The plastic covers of a patrol robot are screwed to its shelves near their edges. Each such screw needs a metal seat.

- The shelf is a flat plate. It offers two M4 threads in line, 21 and 31 mm inboard of the screw's seat.
- The cover's screw is stepped: its shoulder stops on the seat, and 5 mm of M4 thread goes into it.
- The seat's centre lies 16.7 mm from the shelf's face. There the cover leans inward by 5.3°, away from the shelf, and the seat must lie square to the screw.
- Some stand on top of a shelf, others hang under one, where the cover leans the same way relative to the shelf.
- A person leaning on the robot may put 80 N on one seat.
- 600 a year, all alike if possible.

One folded angle serves both positions, because the cover's lean is the same above one shelf and below the other; the piece is simply turned over.

It is laser-cut from 4 mm S235, 18 mm wide, folded once and zinc-plated. The thickness comes from the thread: the stepped screw goes straight into the steel, and 4 mm gives nearly six turns of M4 without a nut that nobody could reach.

The upright leg is folded 5.3° past square, so the screw's shoulder seats flat. It ends 7 mm above the threaded hole. The foot has two 4.5 mm holes at 21 and 31 mm, which also stop it turning.

A push of 80 N at 16.7 mm gives 1,336 N mm. Across the nearer foot hole, 13.5 mm of width remains and the stress is about 37 MPa.

The model, in build123d:

```python
"""Cover bracket."""

from math import asin, cos, degrees, radians, tan
from build123d import *

BELLY_R = 240
BELLY_Z = 665
UPPER_ARC = 1470
MID_SCREW_Z = 801
SCREW_STEP = (5.5, 3.3)
CLEAR = {3: 3.4, 4: 4.5, 5: 5.5, 6: 6.6, 8: 9}
SHEET = 2
STOUT = 4
MIDDLE_SHELF = 784
BRACKET_W = 18


def holes(d, depth, places):
    with Locations(*places):
        Hole(d / 2, depth)


def folded(path, width, thickness=SHEET, radius=None):
    """Sheet bent along a middle line in xz; the inside radius is one thickness unless given."""
    with BuildPart() as strip:
        with BuildSketch(Plane.XZ):
            with BuildLine():
                FilletPolyline(*path, radius=(radius or thickness) + thickness / 2)
            trace(line_width=thickness)
        extrude(amount=width / 2, both=True)
    return strip.part


def skin_at(z, wall=0):
    """Radius of the body at a height, and the angle by which it leans in there."""
    lean = asin((z - BELLY_Z) / (UPPER_ARC - wall))
    return BELLY_R - UPPER_ARC + (UPPER_ARC - wall) * cos(lean), degrees(lean)


def on_skin(angle, z, out=0):
    """A place on the body: its z points out of the skin, its y up the skin."""
    r, lean = skin_at(z)
    return Rot(0, 0, angle) * Pos(r, 0, z) * Rot(0, 90 - lean, 0) * Rot(0, 0, 90) * Pos(0, 0, out)


def bracket_face(z):
    """Where a stepped screw seats on its bracket."""
    return on_skin(0, z, -SCREW_STEP[1]).position


def leaning_path(seat, z):
    """An angle whose top leans with the skin at z, and passes through x = 0 at the panel screw."""
    lean, height = radians(abs(skin_at(z)[1])), abs(bracket_face(z).Z - seat)
    at = lambda up: ((height - up) * tan(lean) - STOUT / 2 / cos(lean), up)
    leg = [(at(height - 12)[0], STOUT / 2), at(height - 12)] if height > 30 else [at(STOUT / 2)]
    return [(-38, STOUT / 2), *leg, at(height + 7)]


COVER_FEET = [Pos(-x, 0, STOUT) for x in (21, 31)]
COVER_PATH = leaning_path(MIDDLE_SHELF, MID_SCREW_Z)
path = COVER_PATH
z = MID_SCREW_Z

with BuildPart() as bracket:
    add(folded(path, BRACKET_W, STOUT))
    holes(CLEAR[4], 5, COVER_FEET)
    holes(4, 5, [Pos(0, 0, path[-1][1] - 7) * Rot(0, 90 - skin_at(z)[1], 0)])

result = bracket.part
```
